- Keeps fingers and card scraps out of the chains along one side of a roller conveyor.
- Datum: the side plate's inner face, y = 0; the middle roller's axis, x = 0, z = 0.
- Eleven rollers at 83.5 mm pitch. Their hubs are 26 mm across; the 50 mm barrels start at y = 46.
- Chains, 8 mm wide, run from roller to roller at y = 12 and 24, between z = -26 and +26. One more, at y = 36, runs from the middle roller down to a motor.
- End blocks, 12 mm wide, are centred at x = ±459, with tops at z = 34 and an M4 thread in each at y = 33.
- Two trays close the roller chains from below, from x = ±35 to ±465. Their lips stand at y = 39 to 41, up to z = -16. Two covers round the motor's chain close the middle, up to z = -28.
- The side plate's top flange reaches in to y = 27, with its underside at z = 84.
- A carton sensor sits on top, with two M3 screws at y = 33, x = 196.3 and 221.7.
- It goes on, and comes off for service, with the rollers in place.
- Cartons rub along it.
- 200 a year.

The chains need a roof and one wall; the side plate and the end blocks close the back and the ends, and the trays and covers close the underside. That is an angle, so I laser-cut 2 mm DC01 and bend it once.

The wall has to pass between the chains, which end at y = 40, and the barrels, which start at y = 46. It stands from 42 to 44, with 2 mm free on each side, and 1 mm to the trays' lips. It hangs 62 mm from the top at z = 36 down to z = -26, level with the lowest edge of the chains between the rollers.

Eleven slots, 28 mm wide and open at the bottom, straddle the hubs with 1 mm to spare all round. No roller has to come out, but the side plate's flange hangs over the guard, so it doesn't lift straight off. With the sensor off, it rises 47 mm, to 1 mm under the flange, and slides 40 mm over the barrels before it lifts out. Its lower edge is then at z = 21, where the barrels are 27.1 mm wide and still pass through the slots. It goes on by the same way back.

It is 938 mm long, so it covers both end blocks. Two 5.5 mm holes for M4 screws allow for welded blocks that sit slightly off. The sensor's holes are 4.2 mm, for self-clinching M3 nuts, as 2 mm of sheet holds a thread poorly.

The model, in build123d:

```python
"""Chain guard, drawn on its back: its top is z = 0, z looks down and x runs against the brief's. The flange hangs between chains and rollers, slotted for their hubs."""

from build123d import *

CLEAR = {2.5: 2.9, 3: 3.4, 4: 4.5, 5: 5.5, 6: 6.6, 8: 9, 10: 11, 12: 13.5, 14: 15.5, 16: 17.5}
CLINCH = {3: (4.2, 6.3, 1.5), 4: (5.4, 7.9, 2)}  # self-clinching nuts: hole, body, height
ROLLER_Z = 468
ROLLER_PITCH = 83.5
ROLLERS = 11
GUARD_L, GUARD_W, GUARD_H, GUARD_T, GUARD_Z, GUARD_SLOT = 938, 44, 62, 2, 504, 28  # over the chains
GUARD_SCREW = (459, 33)
SENSOR_AT = (209, 33)
SENSOR_SCREWS = 25.4
DOWN = (Align.CENTER, Align.CENTER, Align.MAX)
Y = Vector(0, 1, 0)
Z = Vector(0, 0, 1)


def block(x, y, z, mode=Mode.ADD):
    """A box between pairs of coordinates."""
    with Locations((sum(x) / 2, sum(y) / 2, sum(z) / 2)):
        Box(x[1] - x[0], y[1] - y[0], z[1] - z[0], mode=mode)


def drill(d, depth):
    Cylinder(d / 2, depth, align=DOWN, mode=Mode.SUBTRACT)


def facing(point, way):
    """A place at point whose z looks that way."""
    return Plane(origin=point, z_dir=way).location


def flange(root, length, thickness, leg):
    """Adds a right-angled flange at root, whose x leaves the sheet's underside; the inner radius is one thickness."""
    with BuildSketch(Plane(root.origin, root.x_dir, -root.y_dir)) as bend:
        with Locations((0, 2 * thickness)):
            Circle(2 * thickness)
            Circle(thickness, mode=Mode.SUBTRACT)
        Rectangle(2 * thickness, 2 * thickness, align=Align.MIN, mode=Mode.INTERSECT)
        with Locations((thickness, 2 * thickness)):
            Rectangle(thickness, leg - 2 * thickness, align=Align.MIN)
    extrude(bend.sketch, amount=length / 2, both=True)


def roller_xs():
    return [(k - (ROLLERS - 1) / 2) * ROLLER_PITCH for k in range(ROLLERS)]


def guard_screw_places(z, way=Z):
    return [facing((side * GUARD_SCREW[0], GUARD_SCREW[1], z), way) for side in (-1, 1)]


def sensor_screw_places(z, way=Z):
    """On the guard, which lies on its back."""
    return [facing((side * SENSOR_SCREWS / 2 - SENSOR_AT[0], SENSOR_AT[1], z), way) for side in (-1, 1)]


t = GUARD_T
with BuildPart() as guard:
    block((-GUARD_L / 2, GUARD_L / 2), (1, GUARD_W - 2 * t), (0, t))
    flange(Plane((0, GUARD_W - 2 * t, 0), Y, Z), GUARD_L, t, GUARD_H)
    with BuildSketch(Plane.XZ.offset(-GUARD_W)), Locations(*[(x, GUARD_Z - ROLLER_Z + GUARD_H / 2) for x in roller_xs()]):
        SlotCenterToCenter(GUARD_H, GUARD_SLOT, rotation=90)
    extrude(amount=t, mode=Mode.SUBTRACT)
    with Locations(*guard_screw_places(t)):
        drill(CLEAR[5], t)
    with Locations(*sensor_screw_places(t)):
        drill(CLINCH[3][0], t)

result = guard.part
```
